One of two hooks that hold a lander's steel ballast until a rope goes slack. It must then open by itself. Datum: its pivot; x outboard, y up.

- Pivot: 16 mm pin in two flanged acetal bushes, 20 mm outside, 7.5 mm long, flange 28 × 10.25 mm. Side plates are 38 mm apart, and 1.5 mm of end play is wanted.
- Ballast eye: a ring 12 mm thick, bore 46 mm, centred at (38, −50), its bore along x. An 18 mm slot in each side plate keeps it at that x.
- Rope: 5 mm fibre, spliced on in a sleeve, pulling inboard at 33° above level. Keep it under 0.8 kN with the ballast at rest.
- Stop: a 12 mm pin at (−23, 22) ends the opening at 90°. Shut, stay 5 mm clear of it.
- Deck lock: an M8 bolt through the side plates at (17, 60) blocks the arm while people work near the ballast.

The ballast hangs 1.67 kN on it, twice that in a jerk. A year in seawater at 6000 m. 12 a year.

The load hangs 38 mm outboard of the pivot, so it always tries to open the hook. A bell crank lets a light rope resist it.

- **Arm:** 110 mm long. The rope then carries 1.67 × 38/(110 × cos 33°) = 0.69 kN. In a jerk the arm's root sees 1154 N × 97 mm over a 24 × 16 mm section, 73 MPa.
- **Bill:** its level top lies 28.5 mm below the pivot, where the eye's bore rests on a bar 16 mm thick. Friction on bill and pin would have to reach 38/(28.5 + 8) = 1.04 to hold it shut.
- **Underside:** an arc of 66 mm about the pivot, so it sweeps out of the eye without wedging.
- **Back:** straight, 16 mm from the pivot, and lands flat on the stop at 90°.

Thickness 16 mm leaves the end play between the bush flanges and the side plates. Grade 2 titanium, with its 275 MPa yield, needs no coating. It is milled from plate, bored 20 mm for the bushes and drilled 12 mm for the rope. Both rims of the rope's hole are rounded to a 3 mm radius, because square ones can cut through sleeve and rope and drop the ballast.

The model, in FreeCAD:

```python
"""Ballast hook. A bell crank: the rope pulls the arm inward, the ballast's eye hangs on the level bill. That lies 38 outboard of the pin and 28 below it, so the load opens it up to a friction of 1."""

import math
import FreeCAD as App
import Part
from FreeCAD import Vector

TIE_EYE_Z = 532
TIE_EYE_BORE = 46
LATCH_T = 16
BALLAST_HOOK_Z = 582
ARM_L, ARM_W, ARM_EYE, BILL_HUB, BILL_BACK, BILL_TIP, BILL_R = 110, 24, 12, 18, 16, 50, 66
ARM_EYE_RIM = 3  # the rope bends over both rims of its hole: square ones can cut it
BILL_SEAT = TIE_EYE_Z + math.sqrt((TIE_EYE_BORE / 2) ** 2 - (LATCH_T / 2) ** 2) - BALLAST_HOOK_Z - 0.02
HOOK_BUSH_D = 20


def holes(shape, places, d):
    """Cuts round holes through the shape."""
    for x, y in places:
        shape = shape.cut(Part.makeCylinder(d / 2, LATCH_T + 2, Vector(x, y, -1)))
    return shape


def near(shape, *points):
    middles = [Vector(p.x, p.y, LATCH_T / 2) for p in points]
    return [e for e in shape.Edges if any(e.CenterOfMass.distanceToPoint(m) < 0.01 for m in middles)]


def line(a, b):
    return Part.LineSegment(a, b).toShape()


def arc(a, middle, b):
    return Part.Arc(a, middle, b).toShape()


seat = [Vector(x, BILL_SEAT, 0) for x in (BILL_TIP, BILL_BACK)]
tip = Vector(BILL_TIP, -math.sqrt(BILL_R ** 2 - BILL_TIP ** 2), 0)
heel = Vector(-BILL_BACK, -math.sqrt(BILL_R ** 2 - BILL_BACK ** 2), 0)

# where the hub runs into the bill and into the arm, left and right
bill_l, bill_r = [Vector(s * BILL_BACK, -math.sqrt(BILL_HUB ** 2 - BILL_BACK ** 2), 0) for s in (-1, 1)]
arm_l, arm_r = [Vector(s * ARM_W / 2, math.sqrt(BILL_HUB ** 2 - (ARM_W / 2) ** 2), 0) for s in (-1, 1)]
end_l, end_r = [Vector(s * ARM_W / 2, ARM_L, 0) for s in (-1, 1)]

outline = Part.Wire([
    line(tip, seat[0]),
    line(seat[0], seat[1]),
    line(seat[1], bill_r),
    arc(bill_r, Vector(BILL_HUB, 0, 0), arm_r),
    line(arm_r, end_r),
    arc(end_r, Vector(0, ARM_L + ARM_W / 2, 0), end_l),
    line(end_l, arm_l),
    arc(arm_l, Vector(-BILL_HUB, 0, 0), bill_l),
    line(bill_l, heel),
    arc(heel, Vector(0, -BILL_R, 0), tip),
])
part = Part.Face(outline).extrude(Vector(0, 0, LATCH_T))
part = part.makeFillet(4, near(part, seat[1], heel, bill_l, bill_r, arm_l, arm_r))
part = holes(part, [(0, 0)], HOOK_BUSH_D)
part = holes(part, [(0, ARM_L)], ARM_EYE)
rims = [e for e in part.Edges if isinstance(e.Curve, Part.Circle) and abs(e.Curve.Radius - ARM_EYE / 2) < 0.01]
part = part.makeFillet(ARM_EYE_RIM, rims)

result = part
Part.show(result)
```
